Flat parts, 1.5 to 5 mm across, creep along a vibrating chute and drop into a tray. This part is the surface that they move on. y runs back from the front of the machine's base; heights are from the top of the carrier below, in mm.

- Carrier: y 277 to 477. M4 screws hold this part through it at (0, 326), (0, 402) and (±15, 364).
- Tray: its rim is 15 lower, with the rear inner edge at y 168. Parts must fall inside.
- Side walls: 122 apart, with M3 screws at y 290, 345, 400 and 455, 4 high.
- Rear wall: inner face at y 491.5.
- Shaken at 110 Hz. The front must move with the rest, not flap.
- Nothing may stop a part on its way.
- 200 a year.

The free front end decides the thickness. The floor runs forward to y 160, so that parts land 8 mm inside the tray's rim. Even if only the front screw held it, the overhang would be 166 mm. In 8 mm aluminium that swings at 0.56 × (t/√12) × √(E/ρ) / L² = 237 Hz, twice the drive. On the same count a 4 mm plate comes to 118 Hz, too near the drive.

So it is a rectangle of 122 x 331.5 mm, laser-cut from 8 mm plate, at 0.87 kg. Aluminium keeps down the mass that the magnet has to shake.

The thickness also takes the side walls' M3 threads in its edges, four on each side and 7.5 mm deep, with 2.5 mm of metal above and below. The four M4 screws are countersunk from above, so their heads lie level. Their 2.5 mm sockets must still be filled, or 1.5 mm parts settle in them.

The model, in CadQuery:

```python
"""Chute floor. z is counted from the bench, so the carrier's top is at z = 143."""

from math import radians, tan
import cadquery as cq

SIDES = (-1, 1)
PITCH = {2: 0.4, 3: 0.5, 4: 0.7, 5: 0.8, 6: 1.0}
CLEARANCE = {2: 2.4, 3: 3.4, 4: 4.5, 5: 5.5, 6: 6.6}  # ISO 273 medium
SUNK_HEAD = 2.24  # ISO 10642: head over thread
DRILL_POINT = 118
TAP_RUNOUT = 3

BASE_H = 40
DECK_T = 6
DECK_Z = BASE_H + DECK_T
CHUTE_HALF = 61
CHUTE_Y = (160, 493)
CHUTE_Z = 143
CHUTE_FLOOR_T = 8
CHUTE_T = 1.5
CHUTE_SCREW_Y = (290, 345, 400, 455)
SLED_T = 6
SHAKER_Y = 330
SHAKER_H = 20
LEAN = 30
BUFFER_H = 12
SHAKER_FOOT = DECK_Z + BUFFER_H
SHAKER_Z, SHAKER_TOP_Z = SHAKER_FOOT + SHAKER_H / 2, CHUTE_Z - SLED_T - SHAKER_H / 2  # the middles of the vibrator's lower and upper bars, both below the carrier
SHAKER_TOP_Y = SHAKER_Y + (SHAKER_TOP_Z - SHAKER_Z) * tan(radians(LEAN))
SLED_SPOTS = [(0, SHAKER_TOP_Y + s * 38) for s in SIDES] + [(s * 15, SHAKER_TOP_Y) for s in SIDES]
CHUTE_SCREW_Z = CHUTE_Z + CHUTE_FLOOR_T / 2


def tapped(at, along, size, depth):
    """Cutter for a blind tapped hole: the thread, the pilot drill below it and the drill's point."""
    r, first = size / 2, (size - PITCH[size]) / 2
    deep = depth + TAP_RUNOUT * PITCH[size]
    tip = deep + first / tan(radians(DRILL_POINT / 2))
    x_dir = cq.Vector(*along).cross(cq.Vector(0, 0, 1))
    return (
        cq.Workplane(cq.Plane(origin=at, xDir=x_dir, normal=(0, 0, 1)))
        .polyline([(0, 0), (r, 0), (r, depth), (first, depth), (first, deep), (0, tip)])
        .close()
        .revolve(360, (0, 0, 0), (0, 1, 0))
    )


part = (
    cq.Workplane("XY", origin=(0, CHUTE_Y[0], CHUTE_Z))
    .box(2 * CHUTE_HALF, CHUTE_Y[1] - CHUTE_T - CHUTE_Y[0], CHUTE_FLOOR_T, centered=(True, False, False))
    .faces(">Z")
    .workplane(origin=(0, 0, 0))
    .pushPoints(SLED_SPOTS)
    .cskHole(CLEARANCE[4], round(SUNK_HEAD * 4, 2), 90)
)

for s in SIDES:
    for y in CHUTE_SCREW_Y:
        part = part.cut(tapped((s * CHUTE_HALF, y, CHUTE_SCREW_Z), (-s, 0, 0), 3, 7.5))

result = part
```
